- Clamps a wash head by hand: it turns on the head's lid and wedges itself under a fixed roller.
- Datum: pivot axis; lid surface z 0; angles anticlockwise from the roller, lever locked.
- Pivot: 5 mm shoulder screw. Turn: 70°.
- Roller: 9 across, axis pointing at the pivot, radius 23.5 to 27.5, underside at z 3.2. It must be pressed with at least 146 N, despite small errors in height, and must not let go by itself.
- A post stands behind the roller from radius 28.
- Lid: a slot at radius 13 for a 4 mm stop pin, at 60° when locked; a recess 9 wide and 1.5 deep at radius 24, from -40° to 105°.
- A grip with two M3 threads, 22 apart, goes on top. The underside must slide flat.
- Hand force about 50 N. Splashes of buffer.
- Quantity: 400 a year.

A rigid wedge would turn every tenth of height error into a large change of force, so the lever's rim is its own spring. A slit 3 wide frees a curved finger 6 wide at the edge of a disc of 27 mm radius, over the lid's recess.

The plate is 4 thick. Its end is ground to a 7° ramp that starts at 2.5, so it slips under the roller at 3.2. Past the crest the roller drops into a notch 0.1 deep, which keeps the lever shut. There the finger is bent by 4 - 0.1 - 3.2 = 0.7 mm; at an estimated 320 N/mm that gives 225 N, at about 590 MPa, still to be tested. On the crest it is bent by 0.8 mm for a moment, to 256 N and about 670 MPa. The corner where the finger's outer edge meets the handle lies right at this most stressed root, and a crack could start there if it were sharp, so it has a radius of 2.

That stress and the roller's line contact call for stainless 420, laser cut, hardened to 45 HRC and ground. The handle reaches 58 from the pivot. The grip's screws are countersunk from below, with their heads 0.2 under the sliding face.

The part in OpenSCAD (millimetres):

```openscad
// Lock lever, drawn locked. The roller stands on +y, so angles here, from +x, are the brief's plus 90°. The lever opens anticlockwise.

$fn = 180;
eps = 0.01;

CLEAR_3 = 3.4;
DOWEL_GRIP = 0.02;
LEVER_T = 4;
LEVER_L = 58;
LEVER_R = 27;
FINGER_W = 6;
FINGER_GAP = 3;
FINGER_ROOT = 165;
ROOT_R = 2;  // in the corner between the finger's outer edge and the handle
STOP_R = 13;
STOP_ANGLE = 150;
STOP_D = 4;
RAMP_X = 14;
RAMP_Y = 12;
RAMP_Z = 2.5;
RAMP_ANGLE = 7;
// past the ramp's crest the roller drops into this notch
DETENT_Y = 19.5;
DETENT_DEPTH = 0.1;
DETENT_ANGLE = 4;
GRIP_AT = [-38, -2];
GRIP_W = 14;
GRIP_SCREW_PITCH = 22;

// A round hole down from the face; lead is the depth of a 90° countersink.
module bore(d, depth, lead = 0) {
    translate([0, 0, -depth - eps])
        cylinder(d = d, h = depth + 2 * eps);
    if (lead > 0)
        translate([0, 0, -lead])
            cylinder(r1 = d / 2, r2 = d / 2 + lead + eps, h = lead + eps);
}

function arc(r, from, to, steps = 110) =
    [for (i = [0:steps]) let (a = from + (to - from) * i / steps) r * [cos(a), sin(a)]];

module slot_arc(r, angle, width) {
    polygon(concat(arc(r + width / 2, 0, angle), arc(r - width / 2, angle, 0)));
    for (a = [0, angle])
        rotate(a) translate([r, 0]) circle(d = width);
}

module lever_outline() {
    difference() {
        // keeps cracks from the finger's root
        offset(r = -ROOT_R) offset(delta = ROOT_R) {
            intersection() {
                circle(LEVER_R);
                translate([RAMP_X - 2 * LEVER_R, -9]) square(2 * LEVER_R);
            }
            hull()
                for (x = [-LEVER_L + GRIP_W / 2, -GRIP_W / 2])
                    translate([x, GRIP_AT[1]]) circle(d = GRIP_W);
        }
        // frees the finger
        slot_arc(LEVER_R - FINGER_W - FINGER_GAP / 2, FINGER_ROOT, FINGER_GAP);
        circle(2.65);
    }
}

module ramp() {
    translate([RAMP_X, RAMP_Y, RAMP_Z])
        rotate([0, RAMP_ANGLE, 0])
            translate([-LEVER_R, 0, 0])
                cube([2 * LEVER_R, LEVER_R, LEVER_T]);
}

module detent() {
    flank = DETENT_DEPTH / tan(DETENT_ANGLE);
    translate([0, DETENT_Y + LEVER_R, 0])
        rotate([90, 0, 0])
            linear_extrude(LEVER_R)
                polygon([
                    [0, LEVER_T - DETENT_DEPTH],
                    [flank, LEVER_T],
                    [flank, LEVER_T + eps],
                    [-flank, LEVER_T + eps],
                    [-flank, LEVER_T]
                ]);
}

difference() {
    linear_extrude(LEVER_T) lever_outline();
    ramp();
    detent();
    rotate(STOP_ANGLE) translate([STOP_R, 0, LEVER_T])
        bore(STOP_D - DOWEL_GRIP, LEVER_T);
    // their heads lie under the face that slides on the lid
    for (side = [-1, 1])
        translate([GRIP_AT[0] + side * GRIP_SCREW_PITCH / 2, GRIP_AT[1], 0])
            rotate([180, 0, 0])
                bore(CLEAR_3, LEVER_T, 1.85);
}
```
